This rear cover closes a variable axial piston pump, carries the shaft's rear bearing and links barrel, pipes and pressure control. In mm from the shaft axis at the housing joint, seen from behind, it meets two 6 dowels, 45 right, 56 down and opposite; the housing's four M12 threads, 61 each side, 48 up and down; a 27 x 25 needle bearing, 4 proud; a 94 valve plate with 7 wide, 140° slots at radius 33.5, inlet left, and a 4 pin 21 down; the control cylinder's M22 x 1.5 end and M8 flow screw, both 77 up; the control valve, its seat 54 right, its pressure, control and drain ports 82 up and 33, 20 and 9 behind the joint; and two SAE code 61 1 1/4 inch pipes from the rear, 37.5 each side. Mineral oil enters at 64 L/min and leaves at up to 210 bar, pushing the cover off with about 30 kN; 1,500 are needed yearly.

Oil must turn from round pipes into curved slots, and the outlet side must hold 210 bar. Pads, foot and recesses suit a sand casting in GJL-300. Every passage is milled or drilled from outside, so it needs no core.

Two curved galleries lie behind the valve plate. The inlet's is 16 mm wide, and its 32 mm bore passes 64 L/min at 1.3 m/s. The outlet's is only 8 mm wide, and vented grooves leave a 12 mm band round it, because oil spreading further under the plate would lift it. With 47 mm of thickness, the 39 mm deep inlet bore overlaps its 20 mm gallery by 12 mm.

A 9 mm drilling from the foot meets the outlet bore and feeds the control valve; a plug closes its end. Four M12 screws hold the cover against the 30 kN. One dowel has a round hole, the other a slot pointing at it, so their distance may scatter.

CAD program (CadQuery, mm):

```python
"""Port cover.

The shaft's axis is x, which points forward; the joint is x = -143.
Seen from behind, y points right and z points down, so the foot is on top."""

import math
import cadquery as cq

DRAFT, STOCK = 1.5, 3
JOINT_X = -143
REAR_X = -190
AXIS_Z = 111  # the port cover's foot lies this far above the shaft, toward -z
RIDGE = (17, 89)
FRAME_W = 74.8
FRAME_H = 59
FRAME_R = 13
COVER_BOLTS = [(y, z) for y in (-61, 61) for z in (-48, 48)]
DOWELS = [(45, 56), (-45, -56)]
DOWEL_D = 6
DOWEL_DEPTH = 9
DOWEL_SLOT_L = 7  # in the cover the second dowel sits in a slot, H7 across, that points at the first, so their distance may scatter
DOWEL_LINE = math.degrees(math.atan2(DOWELS[0][1], DOWELS[0][0]))
PLATE_X, BOLT_SEAT_X, BOLT_SEAT_D, RIB_X = -167, -165, 20, -178
SHOULDER = (36, 69)
PAD_W, PAD_H, LUG_R, NOTCH = 83, 35, 9, (67, 18, -172)
FOOT_W, FOOT_TOP = 57, -62
PORT_Y, PORT_D = 37.5, 32  # SAE flange ports 1 1/4, code 61
INLET, OUTLET = [(PORT_D, 39)], [(PORT_D, 20), (25, 35)]  # (diameter, depth)
PORT_BOLTS = [(side * PORT_Y + y, z) for side in (-1, 1) for y in (-15.1, 15.1) for z in (-29.35, 29.35)]
INLET_GALLERY, OUTLET_GALLERY = (180, 112, 16, 20), (0, 128, 8, 18)  # (middle, span, width, depth) behind the valve plate
SEAT_BAND, SEAT_GROOVE_W, SEAT_RELIEF, SEAT_VENT = 12, 4, 1, (108, 12)  # vented grooves bound the outlet's lands, or oil would lift the plate
NEEDLE_OD = 27
NEEDLE_L = 25
NEEDLE_PROUD = 4
NEEDLE_FIT = 0.02
TAIL_ROOM = (22, 24)
LEAD_IN = 0.8
PITCH_R = 33.5
VALVE_PIN_D = 4
VALVE_PIN_L = 10
VALVE_PIN_R = 21
VALVE_PIN_PROUD = 3
CONTROL_Z = -77
SLEEVE_THREAD = 22
CHAMBER_DEPTH, SLEEVE_TAPPED, PASSAGE_D, PASSAGE_Y = 15, 12.5, 2.5, 7.4
FLOW_THREAD = 8
FLOW_LAND = 10
FLOW_BORE_DEPTH = 36
MOUNT_Y = 54
VALVE_X = -201
VALVE_Z = -82
PORT_P = 25
PORT_A = 38
PORT_T = 49
DRILLING = 5
BODY_SCREWS = [(16, -10.5), (16, 10.5), (PORT_T - 4, -10.5), (PORT_T + 1, 10.5)]  # uneven, so that it fits one way only
RISER_D, RISER_DEPTH, CASE_DRAIN_Y, MOUNT_TOP = 9, 100, 28, -66
MOUNT_DRILLINGS = [(PORT_P, PORT_Y), (PORT_A, PASSAGE_Y), (PORT_T, CASE_DRAIN_Y - 3)]  # and the y at which each ends
PLUG_L = 8
PLUG_SEAT = 16
PLUG_SINK = 5
COARSE = {4: 0.7, 5: 0.8, 6: 1, 8: 1.25, 10: 1.5, 12: 1.75}
FINE = 1.5
CLEARANCE = {4: 4.5, 5: 5.5, 12: 13.5}
JOINT = cq.Plane((JOINT_X, 0, 0), (0, 1, 0), (1, 0, 0))
CONTROL = cq.Plane((JOINT_X, 0, CONTROL_Z), (0, 1, 0), (1, 0, 0))
REAR = cq.Plane((REAR_X, 0, 0), (0, 1, 0), (-1, 0, 0))
MOUNT = cq.Plane((VALVE_X, MOUNT_Y, VALVE_Z), (1, 0, 0), (0, 1, 0))
FOOT = cq.Plane((VALVE_X + PORT_P, PORT_Y, -AXIS_Z), (1, 0, 0), (0, 0, -1))


def outline(points):
    """A polygon; a third number rounds that corner."""
    flat = cq.Sketch().polygon([p[:2] for p in points] + [points[0][:2]])
    for u, v, radius in (p for p in points if len(p) > 2):
        flat = flat.reset().vertices(cq.selectors.NearestToPointSelector((u, v, 0))).fillet(radius)
    return flat.reset()


def both_sides(half):
    return half + [(-p[0], *p[1:]) for p in reversed(half) if p[0]]


def holes(body, plane, places, *steps):
    """Stepped holes into a face; a step is (diameter, depth)."""
    for d, depth in steps:
        body = body.cut(cq.Workplane(plane).pushPoints(places).circle(d / 2).extrude(-depth))
    return body


def lead_in(body, plane, d, width, angle, depth=0):
    """A cone at a bore's mouth, which may lie at a depth; the angle is the whole point's."""
    height = width / math.tan(math.radians(angle / 2))
    mouth = plane.toWorldCoords((0, 0, -depth))
    cone = cq.Solid.makeCone(d / 2 + width, d / 2, height, mouth, plane.zDir * -1)
    return body.cut(cq.Workplane(obj=cone))


def tapped(d, depth, pitch=None):
    """The steps of a tapped hole: the thread, and its core hole two pitches deeper."""
    pitch = pitch or COARSE[d]
    return (d, depth), (round(d - pitch, 1), depth + 2 * pitch)


def arc_slot(radius, middle, span, width, depth):
    """A round-ended slot along an arc about the shaft, sunk into the joint."""

    def polar(r, angle):
        return r * math.cos(math.radians(angle)), r * math.sin(math.radians(angle))

    start, end = middle - span / 2, middle + span / 2
    inner, outer = radius - width / 2, radius + width / 2
    return (
        cq.Workplane(JOINT)
        .moveTo(*polar(inner, start))
        .threePointArc(polar(inner, middle), polar(inner, end))
        .tangentArcPoint(polar(outer, end), relative=False)
        .threePointArc(polar(outer, middle), polar(outer, start))
        .tangentArcPoint(polar(inner, start), relative=False)
        .close()
        .extrude(-depth)
    )


M5 = tapped(5, 11.5)
M10 = tapped(10, 18)
PLATE = both_sides([(0, RIDGE[1] + 0.4), (*RIDGE, 12), (*SHOULDER, 10), (FRAME_W, FRAME_H, FRAME_R), (FRAME_W, -FRAME_H, FRAME_R), (SHOULDER[0], -SHOULDER[1])])


def cover_lump(points, back, radius):
    """A lump with a (y, z) outline at the joint; it narrows toward the rear, so its pattern is drawn from the sand toward the joint."""
    return (
        cq.Workplane(JOINT)
        .placeSketch(outline(points))
        .extrude(back - JOINT_X, taper=DRAFT)
        .faces("<X")
        .edges()
        .fillet(radius)
    )


def add_blended(body, lump, radius):
    """Joins a lump to the body and fillets the edges where the two meet."""
    joined = body.union(lump)
    own_edges = cq.Compound.makeCompound(body.edges().vals() + lump.edges().vals())

    def is_seam(edge):
        middle = edge.positionAt(0.5)
        return middle.x < JOINT_X - 0.1 and own_edges.distance(cq.Vertex.makeVertex(*middle.toTuple())) > 0.001

    return joined.edges().filter(is_seam).fillet(radius)


def cover_casting():
    """As cast, with stock on the rear and the compensator's seat; parted at the joint."""
    back, (notch_y, notch_z, notch_x) = REAR_X - STOCK, NOTCH
    notch = (
        cq.Workplane(JOINT)
        .workplane(offset=back - JOINT_X - 1)
        .placeSketch(outline([(notch_y, notch_z, 8), (100, notch_z), (100, -notch_z), (notch_y, -notch_z, 8)]))
        .extrude(notch_x - back + 1, taper=DRAFT)
        .faces(">X")
        .edges()
        .fillet(3)
        .mirror("XZ", union=True)
    )
    foot = cover_lump(both_sides([(FOOT_W, FOOT_TOP, 5), (FOOT_W, -AXIS_Z, 5)]), back, 4)
    rib = cover_lump(both_sides([(RIDGE[0] - 1, RIDGE[1] - 0.5, 10), (34, 35, 5)]), RIB_X, 4)
    casting = cover_lump(both_sides([(52, 40, 20), (PAD_W, PAD_H, LUG_R), (PAD_W, -PAD_H, LUG_R), (52, -40, 20)]), back, 4)
    casting = casting.cut(notch)
    casting = casting.union(cover_lump(both_sides([(48, -30, 5), (48, FOOT_TOP - 8, 5)]), back, 3))
    for lump, blend in ((foot, 2.5), (rib, 2.5), (cover_lump(PLATE, PLATE_X, 2.5), 2)):
        casting = add_blended(casting, lump, blend)
    return casting


cover = cover_casting()
cover = cover.cut(cq.Workplane(REAR).rect(400, 400).extrude(STOCK + 1))
cover = holes(cover, JOINT, [(0, 0)], (NEEDLE_OD - NEEDLE_FIT, NEEDLE_L - NEEDLE_PROUD), TAIL_ROOM)
for side in (1, -1):
    cover = cover.cut(arc_slot(PITCH_R + side * (SEAT_BAND + SEAT_GROOVE_W) / 2, 0, 180, SEAT_GROOVE_W, SEAT_RELIEF))
cover = cover.cut(cq.Workplane(JOINT).slot2D(*SEAT_VENT, 90).extrude(-SEAT_RELIEF))
cover = lead_in(cover, JOINT, NEEDLE_OD - NEEDLE_FIT, LEAD_IN, 60)
for gallery in (INLET_GALLERY, OUTLET_GALLERY):
    cover = cover.cut(arc_slot(PITCH_R, *gallery))
cover = holes(cover, JOINT, [(0, VALVE_PIN_R)], (VALVE_PIN_D, VALVE_PIN_L - VALVE_PIN_PROUD + 1))
cover = holes(cover, JOINT, DOWELS[:1], (DOWEL_D, DOWEL_DEPTH))
cover = cover.cut(cq.Workplane(JOINT).pushPoints(DOWELS[1:]).slot2D(DOWEL_SLOT_L, DOWEL_D, DOWEL_LINE).extrude(-DOWEL_DEPTH))
cover = holes(cover, JOINT, COVER_BOLTS, (CLEARANCE[12], JOINT_X - BOLT_SEAT_X))
cover = holes(cover, CONTROL, [(0, 0)], (SLEEVE_THREAD, SLEEVE_TAPPED), (SLEEVE_THREAD - FINE, CHAMBER_DEPTH), (FLOW_LAND, FLOW_BORE_DEPTH), (FLOW_THREAD, JOINT_X - REAR_X))
cover = lead_in(cover, CONTROL, FLOW_LAND, LEAD_IN, 60, depth=CHAMBER_DEPTH)
cover = holes(cover, JOINT, [(PASSAGE_Y, VALVE_Z)], (PASSAGE_D, JOINT_X - VALVE_X - PORT_A + 1))  # control oil from the compensator
cover = holes(cover, JOINT, [(CASE_DRAIN_Y, VALVE_Z)], (DRILLING, JOINT_X - VALVE_X - PORT_T + 3))  # the compensator's drain to the case
cover = holes(cover, REAR, [(-PORT_Y, 0)], *INLET)
cover = holes(cover, REAR, [(PORT_Y, 0)], *OUTLET)
cover = holes(cover, REAR, PORT_BOLTS, *M10)
cover = holes(cover, REAR, COVER_BOLTS, (BOLT_SEAT_D, BOLT_SEAT_X - REAR_X))
# the compensator's seat
cover = cover.cut(cq.Workplane(MOUNT).center(0, VALVE_Z - MOUNT_TOP).box(200, 60, 30, centered=(True, False, False)))
for s, end in MOUNT_DRILLINGS:
    cover = holes(cover, MOUNT, [(s, 0)], (DRILLING, MOUNT_Y - end))
cover = holes(cover, MOUNT, BODY_SCREWS, *M5)
cover = holes(cover, FOOT, [(0, 0)], (PLUG_SEAT, PLUG_SINK), (10, PLUG_SINK + PLUG_L + 3), (RISER_D, RISER_DEPTH))  # outlet pressure to the compensator

result = cover
```
